We need the bottom panel of a small table-top music box, 100,000 a year. It closes the case, carries the movement and passes its vibration to the air.

Measure from the panel's centre, x to the right and y to the rear. The four walls are 4 mm thick and stand 65 x 51 mm over their outsides. Their lower edges have slots 4 mm high. Front and rear slots are 9.2 mm wide at x = ±6.5 and ±19.5; side slots are 4.2 mm wide at y = ±4.5 and ±13.5.

The movement sits on top, with tapped M2.5 bosses at (-16.4, -16.6), (-16.4, 12.2) and (21.4, -3). Its screws are M2.5 x 8 with 90-degree countersunk heads, 5.6 mm across. An upward push on the crank can pull about 26 N on the right screw. The box stands on this face, so nothing may stick out below. Dry rooms only.

The panel has to be stiff enough to hold three screws and light enough to sound, so I use 4 mm plywood. That also fills the 4 mm slots in the walls. It is laser-cut, then drilled and countersunk from below.

The body is 57 x 43 mm and fits between the walls. Tabs 9 mm wide at front and rear and 4 mm wide at the sides run out to the full 65 x 51 mm. They leave 0.2 mm of play in each slot for glue.

The screw holes are 2.9 mm. Their countersinks are 5.8 mm across, a little wider than the heads, which therefore sit just below the surface. Each sink is 1.45 mm deep and leaves 2.55 mm of wood under the head, ample for a 26 N pull. With 4 mm of floor, an 8 mm screw reaches about 4 mm into its boss.

The part in CadQuery (millimetres):

```python
"""Floor."""

import cadquery as cq

WIDTH = 65
DEPTH = 51
PLY = 4
LONG_TAB, LONG_TAB_PITCH, TABS = 9, 13, 4
SIDE_TAB, SIDE_TAB_PITCH = 4, 9
MOUNTS = [(-16.4, -16.6), (-16.4, 12.2), (21.4, -3)]
FLOOR_HOLE, FLOOR_SINK = 2.9, 5.8  # clearance and countersink for ISO 10642 M2.5

long_tabs = (
    cq.Workplane("XY")
    .rarray(LONG_TAB_PITCH, 1, TABS, 1)
    .rect(LONG_TAB, DEPTH)
    .extrude(PLY)
)
side_tabs = (
    cq.Workplane("XY")
    .rarray(1, SIDE_TAB_PITCH, 1, TABS)
    .rect(WIDTH, SIDE_TAB)
    .extrude(PLY)
)

# seen from below, y runs the other way
underside = cq.Workplane(cq.Plane(origin=(0, 0, 0), xDir=(1, 0, 0), normal=(0, 0, -1)))

floor = (
    cq.Workplane("XY")
    .rect(WIDTH - 2 * PLY, DEPTH - 2 * PLY)
    .extrude(PLY)
    .union(long_tabs)
    .union(side_tabs)
    .copyWorkplane(underside)
    .pushPoints([(x, -y) for x, y in MOUNTS])
    .cskHole(FLOOR_HOLE, FLOOR_SINK, 90)
)

result = floor
```
